An indoor quadcopter finds hands by infrared, and one receiver under the hub listens for the echo. Light from each side emitter must therefore leave well away from the hub, and nowhere else.

Positions are distances from the craft's centre along the port's axis. The emitter's flange, 3.8 mm across, lies from 18.5 to 19.5, with a 3 mm lens to 23.7; a 3.8 mm spacer of black nylon fills 17.5 to 18.5 behind it. The port is split lengthwise and closes round your part. It has a 5.6 mm pocket from 17.4 to 20.3, a 3.3 mm hole inward of that, and at least 4.7 mm of bore outward to 23.5. Light should come out at 40 or beyond, and nothing may stand past 50. Children's fingers will push and twist whatever sticks out. We use 400,000 a year.

A headed tube does it: the split port traps the head, so no glue is needed and a pull can't draw it out. The head is 5.5 mm across and 2.7 long, with 0.1 mm free at each end, and may turn round the emitter when a child twists it.

I mould it in black polypropylene, which stops infrared and bends when pushed. Behind, a 3.9 mm socket 2 mm deep takes flange and spacer together, so the back is shut to light. From there a bore of 3.2 mm clears the lens.

The tube is 23.5 mm long, which puts the mouth at 41. Outside it tapers from 4.6 to 4.2 mm, and the bore tapers with it to 2.8, so the wall stays 0.7. That half-degree lets the part leave the cavity. The mould parts at the back of the head, and one core pin forms the whole bore.

The part in CadQuery (millimetres):

```python
"""Sensor tube. Its head takes the emitter's flange and spacer, so that light leaves by the mouth only.
The back of the head is z = 0, 17.5 from the craft's centre, and z runs outward along the port's axis."""

from math import radians, tan
import cadquery as cq

SPACER_L = 1
FLANGE_D = 3.8
FLANGE_T = 1
TUBE_D, TUBE_BORE, TUBE_END, TUBE_DRAFT = 4.6, 3.2, 41, 0.5
TUBE_HEAD_X, TUBE_HEAD_D, TUBE_HEAD_L, TUBE_PLAY = 17.5, 5.5, 2.7, 0.1  # the head lies between two collars of its port, free to turn round the emitter

length, seat, socket_r = TUBE_END - TUBE_HEAD_X, SPACER_L + FLANGE_T, (FLANGE_D + TUBE_PLAY) / 2
lean = (length - seat) * tan(radians(TUBE_DRAFT))

result = (
    cq.Workplane("XZ")
    .polyline([(socket_r + 0.2, 0), (TUBE_HEAD_D / 2, 0), (TUBE_HEAD_D / 2, TUBE_HEAD_L), (TUBE_D / 2, TUBE_HEAD_L), (TUBE_D / 2 - lean, length),
               (TUBE_BORE / 2 - lean, length), (TUBE_BORE / 2, seat), (socket_r, seat), (socket_r, 0.3)])
    .close()
    .revolve(360, (0, 0, 0), (0, 1, 0))
)
```
